Four terminals on top of an audio transformer, open to view.

- Datum: top of the transformer's two covers, on its centre; "across" runs from front to back.
- The covers leave a gap of 12 mm across, centred. Two M4 bolts cross it, 33 mm left and right of centre and 7.5 mm down. They must clamp the transformer's core, not this piece; a spring washer on each, 0.5 mm thick when flat, may press on it. The core's top lies 12.5 mm down.
- Terminals: M3 x 20 screws from the back, 14.5 mm apart and 14 mm up. In front each has a hexagon nut (5.5 mm across flats, 2.4 mm high), a washer, a 2 mm wire and a 9 mm thumb nut tightened by fingers. The screws must not turn.
- Behind, 6 mm wide metal clips lie under the heads. Four sleeved 0.8 mm wires rise to them out of the gap.
- A few volts between neighbours; dry rooms.
- 400 a year.

Insulation, four nut seats and barriers in one piece suggest a moulding, so this is compression moulded bakelite. The mould parts across the middle, and every side tapers 1 degree away from that plane. The round holes are drilled in a jig afterwards.

A 9 mm web carries the screws above a flange 22 x 64 mm. Hexagonal pockets 1 mm deep hold the nuts, so the screws stay still under the thumb nuts. Five ribs, 3 mm thick, stand between and beside the terminals. They leave bays of 11.5 mm for the wires, and stand 4 mm proud of the web on both sides, so a stray wire end cannot easily bridge two terminals. The 9 mm thumb nuts stand in front of the ribs, where only 5.5 mm of air parts them.

Two ears reach down between the covers. They are 11.2 mm thick in the 12 mm gap: the bolts close on the core, and only the spring washer loads the brittle bakelite. Ears of 11.4 mm would leave just 0.1 mm beside the flattened washer, and flash where the mould parts can add more than that, so that the bolts would clamp the ears. At 11.2 mm there is 0.3 mm to spare, which takes the usual 0.1 to 0.2 mm of flash. The washer, at least 1 mm high when free, still presses in the 0.8 mm left to it. The 1.5 mm ways for the wires lean 10 degrees, which brings them out just behind the web.

The part in CadQuery (millimetres):

```python
"""Ribbed block."""

import math

import cadquery as cq

CLEAR = {3: 3.2, 4: 4.2}
NUT_AF = {3: 5.5, 4: 7, 5: 8, 8: 13}
NUT_H = {3: 2.4, 4: 3.2, 5: 2.5, 8: 6.8}  # the M5 nut is a thin one
WAVE_GAP = 0.8  # the flattened spring washer, and 0.3 mm for flash on the ears
DRAFT = 1
CORE_T = 12
COVER_H = 85
BOLT_Y, BOLT_Z = (-33, 33), (10.5, 77.5)
EAR_T = CORE_T - WAVE_GAP
TERMINAL_PITCH = 14.5
TERMINAL_Y = [(i - 1.5) * TERMINAL_PITCH for i in range(4)]
FLANGE_W, FLANGE_L, FLANGE_T = 22, 64, 4.5
RIB_T, RIB_W, RIB_H, WEB_W, WEB_H, TERMINAL_Z = 3, 17, 17, 9, 15, 14
OUTLET_X, OUTLET_D, OUTLET_LEAN = 4.5, 1.5, 10
NUT_SEAT = WEB_W / 2 - 1


def block_ears():
    """Two ears under a terminal block, through which the upper cover bolts pass."""
    drop = COVER_H - BOLT_Z[1]
    height = 2 * drop - 3.5
    top = -drop + 1.5 + height / 2
    foot = 10 / 2 - height * math.tan(math.radians(97 - 90))  # half the width at the bottom
    ear = (
        cq.Workplane("YZ")
        .polyline([(-foot, top - height), (foot, top - height), (5, top), (-5, top)])
        .close()
        .extrude(CORE_T / 2, both=True, taper=DRAFT)
        .union(cq.Workplane("YZ").rect(11.4, 1).extrude(CORE_T / 2, both=True, taper=DRAFT))
        .intersect(
            cq.Workplane("YZ", origin=(CORE_T / 2 - EAR_T, 0, 0)).rect(50, 50).extrude(EAR_T)
        )
    )
    return ear.translate((0, BOLT_Y[0], 0)).union(ear.translate((0, BOLT_Y[1], 0)))


def ribbed_moulding():
    flange = (
        cq.Workplane("YZ", origin=(0, 0, FLANGE_T / 2))
        .placeSketch(cq.Sketch().rect(FLANGE_L, FLANGE_T).vertices().fillet(1))
        .extrude(FLANGE_W / 2, both=True, taper=DRAFT)
    )
    web = (
        cq.Workplane("YZ", origin=(0, 0, FLANGE_T + WEB_H / 2 - 1))
        .rect(4 * TERMINAL_PITCH, WEB_H + 2)
        .extrude(WEB_W / 2, both=True, taper=DRAFT)
    )
    rib = (
        cq.Workplane("YZ", origin=(0, 0, FLANGE_T + RIB_H / 2 - 1))
        .placeSketch(cq.Sketch().rect(RIB_T, RIB_H + 2).vertices().fillet(1))
        .extrude(RIB_W / 2, both=True, taper=DRAFT)
    )
    body = flange.union(web)
    for i in range(5):
        body = body.union(rib.translate((0, (i - 2) * TERMINAL_PITCH, 0)))

    # nut pockets, drawn at their wide mouth and narrowing to the seat
    mouth_af = NUT_AF[3] + 0.2 + 2 * NUT_H[3] * math.tan(math.radians(DRAFT))
    pockets = (
        cq.Workplane(
            cq.Plane(
                origin=(-NUT_SEAT - NUT_H[3], 0, TERMINAL_Z), xDir=(0, 0, 1), normal=(1, 0, 0)
            )
        )
        .pushPoints([(0, y) for y in TERMINAL_Y])
        .polygon(6, mouth_af / math.cos(math.radians(30)))
        .extrude(NUT_H[3], taper=DRAFT)
    )
    return body.cut(pockets).union(block_ears())


ear_holes = (
    cq.Workplane("YZ")
    .pushPoints([(y, BOLT_Z[1] - COVER_H) for y in BOLT_Y])
    .circle(CLEAR[4] / 2)
    .extrude(CORE_T, both=True)
)
terminal_holes = (
    cq.Workplane("YZ")
    .pushPoints([(y, TERMINAL_Z) for y in TERMINAL_Y])
    .circle(CLEAR[3] / 2)
    .extrude(WEB_W, both=True)
)
lean = math.radians(OUTLET_LEAN)
outlets = (
    cq.Workplane(
        cq.Plane(
            origin=(OUTLET_X, 0, 0),
            xDir=(math.cos(lean), 0, -math.sin(lean)),
            normal=(math.sin(lean), 0, math.cos(lean)),
        )
    )
    .workplane(offset=-1)
    .pushPoints([(0, y) for y in TERMINAL_Y])
    .circle(OUTLET_D / 2)
    .extrude(FLANGE_T + 2)
)

result = ribbed_moulding().cut(ear_holes).cut(terminal_holes).cut(outlets)
```
